The back of a reducer on a robot's wrist needs a cover that keeps its grease in and splashed coolant out. 300 a year.

Datum: the rear face of the reducer's flange, on its axis. The flange is 188 mm across, with twelve M6 clearance holes on a 174 mm circle, the first 15 degrees from the x axis. Screws through these holes hold the reducer to the wrist and may hold the cover too. Behind the flange the reducer stands out 12 mm at 156 mm diameter, with an O-ring round that step. Its back is open at several holes. Grease is to be filled through the one at (-28.8, -32.0), by way of an M10 x 1 taper plug 8 mm long.

The wrist enters machine doors, so stay within 30 mm behind the flange and 200 mm diameter. From outside there is no load beyond knocks. But whatever lies under the heads of the reducer's screws bears their clamping force: they are of class 12.9, and hold the joint's peak torque of 1500 N m by friction.

A plain dished disc does it: 188 mm across to match the flange, and 22 mm thick. The 156 mm recess slides over the reducer's step and squeezes its O-ring, so the hood needs no groove of its own. A 0.8 mm lead-in at the mouth keeps the ring from being cut. The recess is 14 mm deep, which clears the step by 2 mm.

That leaves a floor of 8 mm, the length of the grease plug, so the plug sits flush. Its thread lies over the reducer's filling hole.

The reducer's own twelve screws pass through the rim and clamp both parts. Their counterbores are 8 mm deep, so nothing stands out to catch on a door.

The heads must not bear on the bare aluminium, though. With friction of 0.15, twelve screws at 13 kN hold 12 x 13 x 0.15 x 87 = 2040 N m, enough for the joint's 1500. But each head bears on only 35 mm², which makes 370 MPa, and 6061-T6 yields at 276: the rim would give and the screws slacken. So each screw has a hardened washer, 6.4 x 11 x 1.6 mm, under its head, and is tightened to 13 kN and no more. The washer presses on the rim at about 215 MPa, and with the 6 mm head it takes up 7.6 of the 8 mm. The counterbores are 11.5 mm across, so that the washer lies flat on their floor with 0.25 mm of play all round. That leaves 1.25 mm of rim outside them, and only 0.25 mm at their mouths, where the hood's edge is chamfered by 1 mm.

The hood is turned from a slice of 6061-T6 bar, then drilled. It is painted once it is screwed on, so that no paint gets into the recess or under the screws. Aluminium keeps weight off the wrist, and 300 a year would not repay a pattern for so simple a shape.

CAD program (FreeCAD, mm):

```python
"""Reducer hood."""

import math
import FreeCAD as App
import Part
from FreeCAD import Vector

LEAD = 0.8  # lead-in chamfer
CLEARANCE = {3: 3.4, 4: 4.5, 5: 5.5, 6: 6.6, 8: 9, 10: 11, 12: 13.5, 16: 17.5, 20: 22}


def polar(radius, angle):
    return radius * math.cos(math.radians(angle)), radius * math.sin(math.radians(angle))


def ring_of(count, radius, start=None):
    """Evenly spaced points; they straddle the x axis unless start is given."""
    return [polar(radius, (180 / count if start is None else start) + k * 360 / count) for k in range(count)]


def mirrored(*points):
    """The points and their images across both axes."""
    return sorted({(a * u, b * v) for u, v in points for a in (1, -1) for b in (1, -1)})


class R5:
    """A cycloidal reducer. Radii from its axis."""
    flange_r = 94
    pilot_r = 78
    case_bolts = ring_of(12, 87)
    case_screw = 6
    carrier_bolts = mirrored(polar(43, 48), polar(43, 76))


GREASE_PLUG = (10, 8)
HOOD_T, HOOD_FLOOR = 22, 8
HOOD_WASHER = (6.4, 11, 1.6)  # hardened, under each screw's head, which would crush the bare rim; tighten to 13 kN at most
HOOD_SINK = (HOOD_WASHER[1] + 0.5, 8)  # the washers lie in the counterbores with play
HOOD_GREASE = R5.carrier_bolts[0]  # over the filling hole in the reducer's back


def turned(section):
    """Revolves a half section of points (radius, height) about the z axis."""
    points = [Vector(r, 0, z) for r, z in section]
    face = Part.Face(Part.makePolygon(points + points[:1]))
    return face.revolve(Vector(0, 0, 0), Vector(0, 0, 1), 360)


def drill(x, y, d, bottom, top):
    return Part.makeCylinder(d / 2, top - bottom, Vector(x, y, bottom))


hood = turned([
    (R5.flange_r - 1, 0),
    (R5.flange_r, 1),
    (R5.flange_r, HOOD_T - 1),
    (R5.flange_r - 1, HOOD_T),
    (0, HOOD_T),
    (0, HOOD_T - HOOD_FLOOR),
    (R5.pilot_r, HOOD_T - HOOD_FLOOR),
    (R5.pilot_r, LEAD),
    (R5.pilot_r + LEAD, 0),
])

holes = [drill(*HOOD_GREASE, GREASE_PLUG[0], -1, HOOD_T + 1)]
for x, y in R5.case_bolts:
    through = drill(x, y, CLEARANCE[R5.case_screw], -1, HOOD_T + 1)
    sink = drill(x, y, HOOD_SINK[0], HOOD_T - HOOD_SINK[1], HOOD_T + 1)
    holes.append(through.fuse(sink))

result = hood.cut(Part.makeCompound(holes)).removeSplitter()
Part.show(result)
```
